When the elbow of a factory arm runs past its range at full speed, a steel dog must be stopped within 3.9 mm, and this one-shot part takes the 86 J. It lies in a flat milled bed on the elbow, against a solid end face 15 mm from where the dog arrives; the dog's nose is 24 mm wide, centred 68.5 mm from the joint's axis. A wall passes 8 mm above the bed, and an M3 thread in the bed stands 10.5 mm behind the face that the dog meets. The drive may lean on it with 2.7 kN in normal use without leaving a mark. Each arm has two, one for each direction, so 3,000 a year, plus spares that a fitter changes with a hand tool.

Rubber can't take 86 J in 3.9 mm at this size, so the part is a block of soft metal that crushes. I cut it from half-hard 3003 plate, which is ductile and yields at about 145 MPa.

The block is 22 mm wide, 15 mm long and 6 mm thick. It is narrower than the nose, so it is pressed over its full width, and it has 2 mm of height in which to swell. Less the screw's hole, 1,864 mm³ of metal is left. At a flow stress of 155 MPa it takes 155 × 1.864 × ln(15 / 11.1) = 87 J in the stroke allowed.

The weakest section, through the counterbore, is 103 mm² and yields at 15 kN, far above the 2.7 kN of normal use.

One M3 screw holds the block, its head sunk 3.2 mm. It stands near the solid end, where the metal moves least. The temper sets the crushing force, so one piece of each lot is tried in a press.

The model, in OpenSCAD:

```openscad
// J3 buffer. The face that the dog meets lies on y = 0.

$fn = 96;
eps = 0.01;

CLEAR = 3.4;  // clearance hole for M3
SINK = 6;     // counterbore diameter for M3

J3_STOP_R = 68.5;
J3_BUFFER_W = 22;
J3_BUFFER_L = 15;
J3_BUFFER_T = 6;
J3_BUFFER_M = 3;
J3_BUFFER_SINK = 3.2;
J3_BUFFER_SPOT = [J3_STOP_R, J3_BUFFER_L - 1.5 * J3_BUFFER_M];

module pad() {
    translate([J3_STOP_R - J3_BUFFER_W / 2, 0, 0])
        cube([J3_BUFFER_W, J3_BUFFER_L, J3_BUFFER_T]);
}

module buffer_hole() {
    translate([0, 0, -eps])
        cylinder(d = CLEAR, h = J3_BUFFER_T + 2 * eps);
    translate([0, 0, J3_BUFFER_T - J3_BUFFER_SINK])
        cylinder(d = SINK, h = J3_BUFFER_SINK + eps);
}

difference() {
    pad();
    translate(J3_BUFFER_SPOT) buffer_hole();
}
```
